- Closes the belt channel in the underside of a wafer aligner's arm, and comes off when the belt is changed.
- Datum: chuck axis, table at z 0, motor toward -x.
- It lies in a recess of the aluminium base: floor at z 5, x -230.4 to -41, y ±36.4, corners R6.9. A fixed block begins at x -41.
- The recess floor has six M2.5 threads, at x -215, -128 and -60, y ±32.
- The motor shaft's end turns at z 6, at x -209.
- Nothing may stand below z 3.
- No load but its own weight. Clean room air.
- 200 a year.

The plate has 2 mm of height, from the recess floor at z 5 to the limit at z 3, and I use all of it. The screw heads must not stand out, so the six holes are countersunk to 5.7 mm. That takes 1.4 mm of depth and leaves 0.6 mm under each head.

The upper face is flat. The motor shaft turns 1 mm above it, so no rib or screw end may rise there. The outline stays 0.4 mm inside the recess all round and short of the block, so the plate drops in without fitting.

Nothing loads it, so laser-cut 5052 sheet does. It is drilled and countersunk in a jig. Aluminium against the aluminium base also avoids a mixed-metal joint.

The part in CadQuery (millimetres):

```python
"""Belt cover. With this and the port block off, the belt is changed from below."""

import cadquery as cq

CLEAR = {2: 2.4, 2.5: 2.9, 3: 3.4, 4: 4.5}
CSK = {2: 4.6, 2.5: 5.7}
ARM_Z = 3
BELT_COVER_X = -230
BELT_COVER_Y = 36
BELT_COVER_T = 2
BELT_COVER_GAP = 0.4
BELT_COVER_SCREWS = [(x, s * 32) for x in (-215, -128, -60) for s in (-1, 1)]
PORT_X = -41

underside = cq.Plane(origin=(0, 0, ARM_Z), xDir=(1, 0, 0), normal=(0, 0, -1))

cover = (
    cq.Workplane("XY", origin=(BELT_COVER_X, 0, ARM_Z))
    .box(
        PORT_X - BELT_COVER_GAP - BELT_COVER_X,
        2 * BELT_COVER_Y,
        BELT_COVER_T,
        centered=(False, True, False),
    )
    .edges("|Z")
    .fillet(6.5)
    .copyWorkplane(cq.Workplane(underside))
    .pushPoints(BELT_COVER_SCREWS)
    .cskHole(CLEAR[2.5], CSK[2.5], 90)
)

result = cover
```
